A crossed-roller bearing carries the output of a robot joint. Its outer ring is split so the rollers can go in; design the half on the load's side. Zero is the joint between the halves.

1. Rollers: 5 mm thick, 4.8 long, crossed at 45° on a 62 mm circle at z = 2. The worst one presses with 0.95 kN.
2. Lower half: 85 across, with a centring pilot 70.97 mm across and 1.9 high.
3. Screws: sixteen M3 on a 79 mm circle go through to the housing. Four more, 90° apart and each midway between two of those, thread into the lower half. Heads are 5.5 across.
4. The inner ring is 60.6 across up to z = 5.5, then a 58 mm seal track up to z = 11. A 58 × 70 × 4.5 lip seal has to be held over that track.
5. The arm's bore is 86 mm; the load begins at z = 12.
6. Grease must not pass the joint. 1,000 a year.

All the screws pass through this half, so it needs no threads and can be hard right through. It is 100Cr6, turned and drilled soft, hardened to 60 HRC, then ground on raceway, socket and joint face. At 0.95 kN a roller presses its raceway with about 1.9 GPa, which calls for that hardness.

The 71 mm socket takes the lower half's pilot. It is 2.1 mm deep, so the halves meet on their joint face and stay 0.2 mm apart at the raceway. A step 0.75 mm deep round the socket takes a 1 mm O-ring.

The body is 7.5 mm high. A collar adds 3 mm, so the 70 mm seal bore gets its full 4.5 mm depth and still leaves 1.2 mm of steel above the raceway. The collar is 73 mm across: the screw heads begin only 0.25 mm outside it. Its top, at z = 10.5, stays clear of the load.

The model, in CadQuery:

```python
"""Upper outer ring."""

import math
import cadquery as cq

EDGE = 0.3  # broken edge
CLEARANCE = {2.5: 2.9, 3: 3.4, 4: 4.5, 5: 5.5, 6: 6.6}  # ISO 273 medium
GLAND_DEPTH = {1: 0.75, 1.5: 1.15}  # step for an O-ring, by its cord
GLAND_WIDTH = {1: 1.4, 1.5: 2.1}
RING_D = 85
UPPER_RING_H = 7.5
COLLAR_D = 73
COLLAR_H = 3
RIM_PCD = 79
RIM_M = 3
RIM_SCREWS = 16  # into the housing
CLOSING_SCREWS = 4  # hold the two halves together
CLOSING_ANGLE = 1.5 * 360 / RIM_SCREWS
RING_BORE = 63.4
SPLIT_PILOT_D = 71  # centres the halves on each other
SPLIT_PILOT_H = 2
SPLIT_CORD = 1  # O-ring between the halves
SPLIT_GAP = 0.1  # each half stops short of the raceway's apex
RACE_D = 62
ROLLER_D = 5
RACE_PRELOAD = 0.004  # the raceways are ground this much closer than a roller is thick
RACE_DEPTH = (ROLLER_D - RACE_PRELOAD) / math.sqrt(2)  # from the pitch circle to the apex
SEAL_D = 70
SEAL_W = 4.5


def ring_of(pcd, count, first=0):
    """Evenly spaced places on a circle, as (x, y)."""
    angles = [math.radians(first + 360 * k / count) for k in range(count)]
    return [(pcd / 2 * math.cos(a), pcd / 2 * math.sin(a)) for a in angles]


RING_RIM_PLACES = ring_of(RIM_PCD, RIM_SCREWS, -CLOSING_ANGLE)  # in the rings, whose closing screws lie on their axes
CLOSING_PLACES = ring_of(RIM_PCD, CLOSING_SCREWS)


def half_section(*corners):
    """Half section of a round piece. A corner is (diameter, height), with its chamfer as a third size."""
    points = []
    for i, (d, z, *size) in enumerate(corners):
        if not size:
            points.append((d / 2, z))
            continue
        for neighbour in (corners[i - 1], corners[(i + 1) % len(corners)]):
            dx, dz = (neighbour[0] - d) / 2, neighbour[1] - z
            t = size[0] / math.hypot(dx, dz)
            points.append((d / 2 + t * dx, z + t * dz))
    return cq.Workplane("XZ").polyline(points).close()


RACE_LIP = RACE_DEPTH - (RING_BORE - RACE_D) / 2  # from the apex to where a raceway meets the ring's bore
RACE_APEX_D = RACE_D + 2 * (RACE_DEPTH - SPLIT_GAP)

apex, top = SPLIT_PILOT_H, UPPER_RING_H + COLLAR_H
gland, step = SPLIT_PILOT_D + 2 * GLAND_WIDTH[SPLIT_CORD], GLAND_DEPTH[SPLIT_CORD]
ring = half_section(
    (SPLIT_PILOT_D, step, 0.2), (gland, step), (gland, 0), (RING_D, 0, EDGE),
    (RING_D, UPPER_RING_H, EDGE), (COLLAR_D, UPPER_RING_H), (COLLAR_D, top, EDGE), (SEAL_D, top, EDGE), (SEAL_D, top - SEAL_W),
    (RING_BORE, top - SEAL_W), (RING_BORE, apex + RACE_LIP), (RACE_APEX_D, apex + SPLIT_GAP), (SPLIT_PILOT_D, apex + SPLIT_GAP),
).revolve(360, (0, 0, 0), (0, 1, 0))

result = (
    ring.copyWorkplane(cq.Workplane("XY", origin=(0, 0, top)))
    .pushPoints(RING_RIM_PLACES + CLOSING_PLACES)
    .hole(CLEARANCE[RIM_M])
)
```
